Three slim depth cameras look out through the scrubber's plastic skin. Each needs a cover that keeps out water and fingers, hides the lenses and lets their infrared light through.

Datum is the middle of the camera's face. The camera is 60 × 20 mm and sits behind a 3 mm wall. Its three lenses, 9 mm across, lie at −14, 0 and +14 mm. Two M3 threads in its face, 7 mm deep, are at ±25 mm, and M3 × 10 screws will hold cover, wall and camera together. At the tightest of the three places the flat on the outside is 62 mm wide and ends 12.3 mm below the middle. The wall is open in front of the lenses: three 11 mm holes, or at the tightest place one slot 40 mm wide, from 6.1 mm below the middle to 9.5 mm above.

The cover is wiped with detergent, and scraped now and then. The same part has to fit all three places, so 900 a year.

Dark acrylic looks black to the eye and passes the cameras' infrared. It also scratches less easily than polycarbonate when it's wiped with grit on the cloth.

The window is a flat plate, 60 × 24 × 2 mm, laser cut from sheet. The cut leaves a smooth edge, and no mould is needed for 900 a year. It also leaves stress in the edge, from which detergent can start cracks, so the cut windows are annealed at 80 °C for two hours and cooled slowly. It leaves 1 mm at each side of the tightest place and 0.3 mm below. The corners are rounded to 3 mm.

Two 3.4 mm holes at ±25 mm take the camera's own M3 screws, so the window needs no frame. To change a scratched one, the panel that it sits on comes off first, because the same two screws hold the camera, which would drop behind the wall. With the screws out, the window is warmed with a hair dryer and pushed off from behind, through the lens openings. The new one brings its own sealing tape. The screw passes 2 mm of window, 0.5 mm of tape and 3 mm of wall. That leaves 4.5 mm in the camera's thread, and it doesn't reach the bottom. The holes are 0.4 mm larger than the screws, so that the acrylic isn't wedged and cracked.

If the window lay dry on the wall, water could creep under it to the lens openings. So black acrylic foam tape, 0.5 mm thick and sticky on both faces, is stuck to its back after annealing, and seals it to the wall. A loose foam gasket would have to be pressed, and two screws 50 mm apart hardly press a 2 mm plate midway between them. The tape has the window's outline and a 42 × 19 mm opening, which clears the lens openings at all three places and leaves 2.5 mm of tape above and below. Its 2.5 mm holes hug the screws. These are tightened only until their heads sit, so that they don't bend the acrylic.

CAD program (CadQuery, mm):

```python
"""Pod window. Dark acrylic that lets the camera's infrared through; the camera's screws hold it.

The origin is the middle of the window's back, not of the camera's face, which lies behind the wall; z points outward.
"""

import cadquery as cq

SIDES = (1, -1)
CAMERA = (60, 24, 20)  # the first two are the window's length and height; the camera behind it is 60 x 20
WINDOW_T = 2  # without the 0.5 of foam tape that seals its back to the wall
CAMERA_SCREW_X = 25
CAMERA_HOLE = 3.4
radius = 3

result = (
    cq.Workplane("XY")
    .rect(CAMERA[0], CAMERA[1])
    .extrude(WINDOW_T)
    .edges("|Z")
    .fillet(radius)
    .faces(">Z")
    .workplane(origin=(0, 0, 0))
    .pushPoints([(s * CAMERA_SCREW_X, 0) for s in SIDES])
    .hole(CAMERA_HOLE)
)
```
